Design the end piece of a prosthetic hand's wrist plug. It has two jobs: to set the hand in one of twelve angles in the arm, and to hold the plug's outer sleeve on.

From the plug's end, z 0, upward, in mm: the arm's half has twelve keys, 30 degrees apart, which need gaps 3.4 wide and 1 deep between radii 11.4 and 14. The sleeve's bore has a radius of 14.05 up to z 2. There a flange 1 thick reaches inward to radius 12.5, and you must hold it against the core's face at z 3. Four countersunk M2.5 screws pass at radius 8.4, 90 degrees apart, into the hand. An electrical plug 7 across goes through the middle.

The hand pulls with 70 N and twists with about 1 N m. It is plugged in daily, with sweat about. Yearly need: 150.

It is a small turned dish with teeth, and the loads are low: 1 N m at a radius of 12.7 mm is 79 N, or 7 N a tooth over twelve. Free-cutting brass carries that, turns quickly and doesn't rust.

The rim from radius 11.4 to 13.95 stands 1 mm below the floor and becomes the teeth. Because the floor lies level with the bottom of the gaps, a 3.4 mm cutter can run straight across, and six passes make all twelve gaps.

Above the rim a step at z 2 carries the sleeve's flange, and a spigot of radius 12.4 passes through it to the core at z 3. The flange is then trapped, and the 70 N go into the four screws.

The screw heads sink into the floor in 5.6 mm countersinks, which end at a radius of 11.2 mm, just inside the teeth. An 8 mm bore clears the plug.

CAD program (build123d, mm):

```python
"""Wrist crown."""

from build123d import *

RACE_R = 13.95
CROWN_FLOOR, CROWN_TOP, CROWN_R, CROWN_BORE, CROWN_TEETH, CROWN_GAP = 1, 3, 11.4, 8, 12, 3.4
LEDGE_R, LEDGE_Z = 12.4, 2  # the crown holds the sleeve's flange here, so that the hand hangs on its screws
WRIST_SCREWS = [(8.4, 0), (0, 8.4), (-8.4, 0), (0, -8.4)]
CUT = Mode.SUBTRACT


def peg(d, start, way, length):
    return Solid.make_cylinder(d / 2, length, Plane(start, z_dir=way))


def sink(d, start, way):
    """A 90 degree countersink."""
    return Solid.make_cone(d / 2, 0.5, d / 2 - 0.5, Plane(start, z_dir=way))


Z = Vector(0, 0, 1)


def turned_part(profile):
    with BuildPart() as part:
        with BuildSketch(Plane.XZ):
            Polygon(*profile, align=None)
        revolve(axis=Axis.Z)
    return part.part


with BuildPart() as crown:
    add(turned_part([(CROWN_BORE / 2, CROWN_FLOOR), (CROWN_R, CROWN_FLOOR), (CROWN_R, 0), (RACE_R, 0), (RACE_R, LEDGE_Z), (LEDGE_R, LEDGE_Z),
                     (LEDGE_R, CROWN_TOP), (CROWN_BORE / 2, CROWN_TOP)]))
    with BuildSketch():
        with PolarLocations(RACE_R - 1.5, CROWN_TEETH):
            Rectangle(6, CROWN_GAP)
    extrude(amount=CROWN_FLOOR, mode=CUT)
    for at in WRIST_SCREWS:
        add([peg(2.8, (*at, 0), Z, 5), sink(5.6, (*at, CROWN_FLOOR), Z)], mode=CUT)

result = crown.part
```
